Twenty of these a year hold the lower rod end of a load cell.

The clevis stands on a 12 mm plate and is drawn down by one M10 x 30 screw from below. The rod end is 16 mm wide over its ball and 32 mm across its eye. Its pin is a 12 mm shoulder screw with a 40 mm shoulder and a nut, and its axis lies 67 mm above the plate. The load cell begins 107 mm above the plate.

Four guide rods, 20 mm across, stand around it at ±30 and ±30 mm from the centre and must not be touched. The pull is 1.65 kN, straight up. The pin must lie square to that pull, or the scale reads wrong. Dry place, indoors.

The job is a straight pull with a square pin, so accuracy counts more than strength. The clevis is milled from aluminium, and both ears are reamed in line at 12 mm.

It is 40 mm wide, which is the length of the pin's shoulder. A 16.2 mm slot leaves 0.1 mm on each side of the ball and two ears of 11.9 mm. The slot's round floor begins 45 mm up, so the eye clears it by more than 4 mm.

At 30 mm thick, each ear keeps 18 mm beside the pin. Both together bear 1,650 / (2 x 11.9 x 18) = 4 MPa. The corners stay 8 mm clear of the guide rods. The top ends 16 mm above the pin, 24 mm short of the cell.

The screw enters by 18 mm. The thread is 22 mm deep, so the screw clamps before it bottoms, and solid metal remains under the slot.

The part in CadQuery (millimetres):

```python
"""Cell clevis."""

import cadquery as cq

CROSS = 80
CROSS_Z = 395
DECK_T = 10
MAST_H = 1750
FOOT_Z = CROSS_Z + CROSS / 2 + DECK_T
TOP_Z = FOOT_Z + MAST_H
WEIGH_T = 12
WEIGH_Z = TOP_Z + WEIGH_T
HEAD_Z = 2410
CELL_H = 76
LINK = 40
CELL_PIN_D = 12
HANG_Z = HEAD_Z + 20
CELL_Z = HANG_Z - LINK - CELL_H / 2
CLEVIS_W, CLEVIS_T, CLEVIS_SLOT = 40, 30, 16.2
CLEVIS_PIN = CELL_Z - CELL_H / 2 - LINK - WEIGH_Z
PITCH = {3: 0.5, 4: 0.7, 5: 0.8, 6: 1, 8: 1.25, 10: 1.5, 12: 1.75, 16: 2, 20: 1.5}


def tapped(body, face, at, m, depth):
    """Blind threads, drilled three pitches deeper."""
    body = body.faces(face).workplane(origin=at).hole(m, depth)
    return body.faces(face).workplane(origin=at).hole(m - PITCH[m], depth + 3 * PITCH[m])


slot = (
    cq.Workplane("XZ")
    .center(0, CLEVIS_PIN + 4)
    .slot2D(52, CLEVIS_SLOT, 90)
    .extrude(CLEVIS_T / 2, both=True)
)

clevis = (
    cq.Workplane("XY")
    .box(CLEVIS_W, CLEVIS_T, CLEVIS_PIN + 16, centered=(True, True, False))
    .edges("|Y and >Z")
    .chamfer(3)
    .cut(slot)
    .faces(">X")
    .workplane(origin=(0, 0, CLEVIS_PIN))
    .cskHole(CELL_PIN_D, CELL_PIN_D + 2 * 0.5, 90)
)
clevis = tapped(clevis, "<Z", (0, 0, 0), 10, 22)

result = clevis
```
